Main body of a gantry's cross beam; 120 a year. Datum: mid-length (u) and the body's middle line (v), mm. It lies on its side, so v is upright; it counts downward.

- An 18.5 kg head travels ±500 in front of it, on a yoke that comes out past the edges of both walls and round an 80 mm cover.
- Rail: 15 mm wide, 1,164 long, line at v −19, M4 every 60; it needs a straight edge to lie against.
- Belt at v 13: motor at u 622 (pilot 38.1, four M4 on a 47.14 square); idler at u −635 on a 12 mm post with 8 mm of adjustment.
- End stops at u ±596, 1.5 kN.
- A stiffening tube behind: M5 at u ±113, ±339, ±565; v 3 and 33.
- Plates close both ends.
- Belt tensioner: 4 mm dowels at u −626, M5 at u −604; v −2 and 28.
- Bearing bracket beside the motor's pulley: M5 at u 648; v 4 and 22.
- Home sensor at u 555, v 13: M3 9.5 to either side along u, and a 7 mm hole for its lead.
- Cable chain's tray behind: M4 at u −630, −360, −60, 240 and 540; v −22.
- Supports 1,330 apart, bridged by a 10 mm bar on which the body lies; sag under 0.2 mm.

Rail, belt and stops share one long floor, with the front open for the head. That is a channel, and 6063-T6 extruded to 96 x 45 mm gives it in one piece, sawn to 1,310 mm.

The floor is 8 mm thick, so rail, motor, stops and tube all screw into it without nuts; M4 gets eleven turns. The walls are 4 mm. On its side the channel has a second moment of about 1.3 million mm⁴. The head's 181 N then sags it by 181 x 1,330³ / (48 x 70,000 x 1.3 million) = 0.1 mm.

An extruded face isn't true enough for a rail, so its seat and a 2.5 mm shoulder are milled in one set-up. The motor's pilot gets a 38.15 mm bore. A slot 13 mm wide lets the idler's post slide 8 mm. Four ports in the section are tapped M4 at both ends for the plates.

The part in CadQuery (millimetres):

```python
"""X body, drawn flat on its floor: x is u, y is v, and z runs from the floor's back to the open front."""

import cadquery as cq


def pm(half, middle=0):
    return (middle - half, middle + half)


def grid(first, second):
    return [(a, b) for a in first for b in second]


PRESS = {d: round(d - 0.02, 2) for d in (3, 4, 6)}  # reamed for ISO 2338 m6 dowels
PORT_MOUTH = 0.55
BODY_W, BODY_H, BODY_FLOOR, BODY_WALL = 96, 45, 8, 4
BODY_PORTS = grid(pm(43), (9, 40.5))
RAIL_Y = -19
BELT_Y = 13
RAIL_15 = dict(w=15, pitch=60)
SADDLE_L = 124
TENSION_TRAVEL = 8
TENSION_PINS, TENSION_HOLES = [grid((x,), pm(15)) for x in (9, 31)]
END_BUFFER_L = 20
OVERRUN = 2
STOP_L = 24
STOP_W = 20
STOP_Y = RAIL_Y + (STOP_W - RAIL_15["w"]) / 2  # against the rail's shoulder
STOP_HOLES = grid(pm(6), (RAIL_Y - STOP_Y,))
FLAG_X = 55
SENSOR_HOLES = grid(pm(9.5), (0,))
CABLE_BUSH_HOLE = 7
MOTOR_HOLES = grid(pm(23.57), pm(23.57))
MOTOR_SEAT = 38.15
PULLEY_BRACKET_LEG = (19.5, 32.5)
PULLEY_BRACKET_HOLES = grid((sum(PULLEY_BRACKET_LEG) / 2,), pm(9))
X_AXIS = dict(length=1310, travel=1000, rail=0, idler=-635, motor=622)
BEAM_TUBE_H = 60
BEAM_TUBE_BODY_HOLES = grid(range(-565, 566, 226), pm(15, BEAM_TUBE_H / 2))
X_TRAY_HOLES = grid((-540, -240, 60, 360, 630), (-22,))


def about(centre, points):
    return [(centre[0] + a, centre[1] + b) for a, b in points]


def rail_holes(size, length):
    count = int((length - 12) // size["pitch"]) + 1
    return [(k - (count - 1) / 2) * size["pitch"] for k in range(count)]


def rail_length(axis):
    """The blocks stay on the rail even with a buffer squeezed flat."""
    return axis["travel"] + SADDLE_L + 2 * END_BUFFER_L


def module_places(axis):
    """Where a module's floor takes its rail's screws, its stop blocks and its home sensor."""
    screws = [(axis["rail"] + x, RAIL_Y) for x in rail_holes(RAIL_15, rail_length(axis))]
    stops = grid(pm((rail_length(axis) + STOP_L) / 2 + OVERRUN, axis["rail"]), (STOP_Y,))
    return screws, stops, (axis["rail"] + axis["travel"] / 2 + FLAG_X, BELT_Y)


def module_profile(length):
    edge = RAIL_Y - RAIL_15["w"] / 2

    def section():
        return cq.Workplane("YZ", origin=(-length / 2, 0, 0))

    outside = section().center(0, BODY_H / 2).rect(BODY_W, BODY_H).extrude(length).edges("|X").fillet(1)
    cavity = (
        section()
        .center(0, (BODY_FLOOR + BODY_H) / 2)
        .rect(BODY_W - 2 * BODY_WALL, BODY_H - BODY_FLOOR)
        .extrude(length)
    )
    bosses = section().pushPoints(BODY_PORTS).rect(8, 9).extrude(length).edges("|X").fillet(1)
    profile = outside.cut(cavity).union(bosses)

    # screw ports, each with its mouth toward that angle
    profile = profile.cut(section().pushPoints(BODY_PORTS).circle(3.3 / 2).extrude(length))
    for (y, z), toward in zip(BODY_PORTS, (45, 0, 135, 180)):
        mouth = (
            section()
            .transformed(offset=(y, z, 0), rotate=(0, 0, toward))
            .center(7 / 2, 0)
            .rect(7, PORT_MOUTH * 3.3)
            .extrude(length)
        )
        profile = profile.cut(mouth)

    # the rail's shoulder
    shoulder = section().center(edge - 1.5, BODY_FLOOR + 1.25).rect(3, 2.5).extrude(length)
    profile = profile.union(shoulder)

    sides = pm(BODY_W / 2)
    grooves = section().pushPoints(grid(sides, (13, 16.5, 20, 23.5))).circle(1.4 / 2).extrude(length)
    wide_grooves = section().pushPoints(grid(sides, (34,))).circle(2.4 / 2).extrude(length)
    return profile.cut(grooves).cut(wide_grooves)


def module_body(axis):
    screws, stops, sensor = module_places(axis)
    idler = (axis["idler"], BELT_Y)
    motor = (axis["motor"], BELT_Y)
    m5_holes = (
        about(idler, TENSION_HOLES)
        + about(motor, PULLEY_BRACKET_HOLES)
        + [p for stop in stops for p in about(stop, STOP_HOLES)]
    )
    return (
        module_profile(axis["length"])
        .copyWorkplane(cq.Workplane("XY"))
        .pushPoints([idler])
        .slot2D(TENSION_TRAVEL + 13, 13)
        .cutBlind(BODY_FLOOR)
        # the motor's seat with its lead-in
        .pushPoints([motor])
        .circle(MOTOR_SEAT / 2)
        .cutBlind(BODY_FLOOR)
        .edges(cq.selectors.NearestToPointSelector((*motor, 0)))
        .chamfer(0.5)
        .pushPoints(screws + about(motor, MOTOR_HOLES))
        .circle(4 / 2)
        .cutBlind(BODY_FLOOR)
        .pushPoints(m5_holes)
        .circle(5 / 2)
        .cutBlind(BODY_FLOOR)
        .pushPoints(about(idler, TENSION_PINS))
        .circle(PRESS[4] / 2)
        .cutBlind(BODY_FLOOR)
        .pushPoints(about(sensor, SENSOR_HOLES))
        .circle(3 / 2)
        .cutBlind(BODY_FLOOR)
        .pushPoints([sensor])
        .circle(CABLE_BUSH_HOLE / 2)
        .cutBlind(BODY_FLOOR)
        # threads in the screw ports at both ends
        .copyWorkplane(cq.Workplane("YZ", origin=(axis["length"] / 2, 0, 0)))
        .pushPoints(BODY_PORTS)
        .circle(4 / 2)
        .cutBlind(-12)
        .copyWorkplane(cq.Workplane("YZ", origin=(-axis["length"] / 2, 0, 0)))
        .pushPoints(BODY_PORTS)
        .circle(4 / 2)
        .cutBlind(12)
    )


result = (
    module_body(X_AXIS)
    .copyWorkplane(cq.Workplane("XY"))
    .pushPoints([(-x, BODY_W / 2 - z) for x, z in BEAM_TUBE_BODY_HOLES])
    .circle(5 / 2)
    .cutBlind(BODY_FLOOR)
    .pushPoints([(-x, y) for x, y in X_TRAY_HOLES])
    .circle(4 / 2)
    .cutBlind(BODY_FLOOR)
)
```
